- Body that holds a generator's winding together and carries its torque, up to 70 N m, to a hub.
- Datum: the winding's middle plane and axis.
- Tray: 187 inside diameter, its floor at −5.5, its rim's top at +6.
- In the tray lie nine coils, 11 thick, from radius 39 to 90, with 1 mm between them, and connecting wires of 1.6 mm round the edge.
- Three wire ends point inward at 0°, 4 mm apart, and stop at radius 27. Sleeved leads are lap-soldered to them later, which needs at least 6 mm of bare wire.
- Hub spigot: 53.8. Three M4 screws on a 64 circle, at 60, 180 and 300°.
- Magnets turn at ±7.25; at least 1.2 mm must stay free.
- The copper gives off up to 200 W in short spells.
- 2,000 a year.

No machined body could enclose nine coils and their links without gaps, and gaps would trap heat. So this piece is poured: filled class H epoxy goes into the tray and is cured hot. It bonds to the copper, carries the heat to both faces and needs no mould beyond the tray and a few waxed plugs.

I fill to the rim's top, 11.5 mm of resin. That covers the coils by 0.5 mm and leaves 1.25 mm to the magnets. Thicker cover would cost air gap or copper.

The plugs keep three places open. The bore is 54 mm, for the hub. The screw holes are 4.5 mm. Toward 0° a bay 16 mm wide reaches out to radius 34, so each wire end stands 7 mm free for its solder joint and sleeve, while the rest of it is held fast in resin.

The part in build123d (millimetres):

```python
"""Stator disc. The resin that fills the tray round coils, links and tails."""

import math
from collections import namedtuple
from functools import cache
from build123d import *

BoltCircle = namedtuple("BoltCircle", "radius count first d length")  # first: the angle of the first bolt; d and length are the bolt's
STATOR_D = 190
STATOR_BORE = 54
STATOR_T = 12
TRAY_FLOOR_T, TRAY_RIM_T = 0.5, 1.5
COILS, COIL_T, COIL_LEG, COIL_GAP, EYE_IN, EYE_OUT, EYE_R = 9, 11, 15, 1, 54, 75, 3
PHASE_STEP = 3  # every third coil belongs to the same phase
LINK_D, LINK_R, LINK_BEND, LINK_TILT = 1.6, 92.2, 2.5, 3  # a link falls from one coil's upper deck to the next one's lower deck
LINK_LAP, LINK_RISE, SOLDER_GAP = 7, 9, 0.14  # a link lies along its coil, and reaches its circle so many degrees on
TAIL_PITCH, TAIL_END, TAIL_TURN = 4, 27, 37
TAIL_Z, STAR_Z = -2.5, 4  # the tails meet the lower decks, the star links the upper ones
TAIL_FREE, TAIL_BAY_W, TAIL_BAY_R = 7, 16, 2  # the tails stand free in a bay of the resin, for lap joints and their sleeves
STATOR_SCREWS = BoltCircle(radius=32, count=3, first=60, d=4, length=25)
CLEARANCE = {4: 4.5, 5: 5.5, 6: 6.6, 8: 9, 12: 13.5}  # ISO 273
FLIP = Rot(180, 0, 0)


def polar(radius, angle, z=0):
    return Vector(radius * math.cos(math.radians(angle)), radius * math.sin(math.radians(angle)), z)


def heading(angle, rise=0):
    return polar(math.cos(math.radians(rise)), angle, math.sin(math.radians(rise)))


def circle_of(pattern, z=0, flip=False):
    """The places on a bolt circle, looking up, or down if flipped."""
    return [Pos(polar(pattern.radius, pattern.first + 360 * k / pattern.count, z)) * Rot(180 * flip, 0, 0) for k in range(pattern.count)]


@cache
def make_coil():
    """One coil of two decks, lying toward +x of the stator's axis."""
    half = math.pi / COILS
    inner, outer = (x * math.tan(half) - (COIL_LEG + COIL_GAP / 2) / math.cos(half) for x in (EYE_IN, EYE_OUT))
    with BuildPart() as coil:
        with BuildSketch(mode=Mode.PRIVATE) as eye:
            Polygon((EYE_IN, -inner), (EYE_OUT, -outer), (EYE_OUT, outer), (EYE_IN, inner), align=None)
            fillet(eye.vertices(), EYE_R)
        with BuildSketch():
            offset(eye.sketch, COIL_LEG)
            add(eye.sketch, mode=Mode.SUBTRACT)
        extrude(amount=COIL_T / 2, both=True)
    return coil.part


def copper_wire(path):
    with BuildPart() as wire:
        with BuildSketch(Plane(path @ 0, z_dir=path % 0)):
            Circle(LINK_D / 2)
        sweep(path=path)
    return wire.part


def link_path(coils_on):
    """A wire round the stator's rim, from the coil toward +x to the one so many further on."""
    turn, lap_x = 360 * coils_on / COILS, EYE_OUT + COIL_LEG + SOLDER_GAP + LINK_D / 2
    first = [Vector(lap_x, 1), Vector(lap_x, 1 + LINK_LAP), polar(LINK_R, LINK_RISE)]
    last = [Vector(point.X, -point.Y).rotate(Axis.Z, turn) for point in first[::-1]]
    with BuildLine() as path:
        Polyline(first)
        ThreePointArc(first[-1], polar(LINK_R, turn / 2), last[0])
        Polyline(last)
        fillet([path.vertices().sort_by_distance(corner)[0] for corner in first[1:] + last[:-1]], LINK_BEND)
    return path.wire()


def side_tail_path():
    with BuildLine() as path:
        FilletPolyline(polar(EYE_IN - COIL_LEG, 360 / COILS), polar(TAIL_TURN - LINK_BEND, 360 / COILS), (TAIL_TURN, TAIL_BAY_W / 2 + LINK_BEND),
                       (TAIL_TURN, TAIL_PITCH), (TAIL_END, TAIL_PITCH), radius=LINK_BEND)
    return path.wire()


def middle_tail_path():
    with BuildLine() as path:
        Line((EYE_IN - COIL_LEG, 0), (TAIL_END, 0))
    return path.wire()


@cache
def make_coil_link():
    return copper_wire(link_path(PHASE_STEP))  # joins two coils of one phase


@cache
def make_star_link():
    return copper_wire(link_path(1))  # joins the ends of two phases


@cache
def make_middle_tail():
    return copper_wire(middle_tail_path())


@cache
def make_side_tail():
    return copper_wire(side_tail_path())


COIL_PLACES = [Rot(0, 0, 360 * (k - 1) / COILS) for k in range(COILS)]
LINK_PLACES = [place * Location((0, 0, 0), heading(180 * PHASE_STEP / COILS), -LINK_TILT) for place in COIL_PLACES[:-PHASE_STEP]]
STAR_PLACES = [Pos(0, 0, STAR_Z) * place for place in COIL_PLACES[-PHASE_STEP:-1]]
MIDDLE_TAIL_PLACE = Pos(0, 0, TAIL_Z)
TAIL_PLACES = [MIDDLE_TAIL_PLACE * FLIP, MIDDLE_TAIL_PLACE]
LAP_PLACES = [place * Rot(0, 0, turn) * Pos(EYE_OUT + COIL_LEG, side * LINK_LAP / 2)
              for places, coils_on in ((LINK_PLACES, PHASE_STEP), (STAR_PLACES, 1))
              for place in places for turn, side in ((0, 1), (360 * coils_on / COILS, -1))]

with BuildPart() as disc:
    with BuildSketch(Plane.XY.offset(STATOR_T / 2)):
        Circle(STATOR_D / 2 - TRAY_RIM_T)
    extrude(amount=TRAY_FLOOR_T - STATOR_T)
    Hole(STATOR_BORE / 2)
    with BuildSketch():
        RectangleRounded(TAIL_END + TAIL_FREE, TAIL_BAY_W, TAIL_BAY_R, align=(Align.MIN, Align.CENTER))
    extrude(amount=STATOR_T, both=True, mode=Mode.SUBTRACT)
    with Locations(*circle_of(STATOR_SCREWS)):
        Hole(CLEARANCE[STATOR_SCREWS.d] / 2)
    for copper, places in ((make_coil(), COIL_PLACES), (make_coil_link(), LINK_PLACES), (make_star_link(), STAR_PLACES),
                           (make_side_tail(), TAIL_PLACES), (make_middle_tail(), [MIDDLE_TAIL_PLACE])):
        with Locations(*places):
            add(copper, mode=Mode.SUBTRACT)
    with Locations(*LAP_PLACES):
        Box(LINK_D, LINK_LAP / 2, LINK_D / 2, mode=Mode.SUBTRACT)  # room for the solder

result = disc.part
```
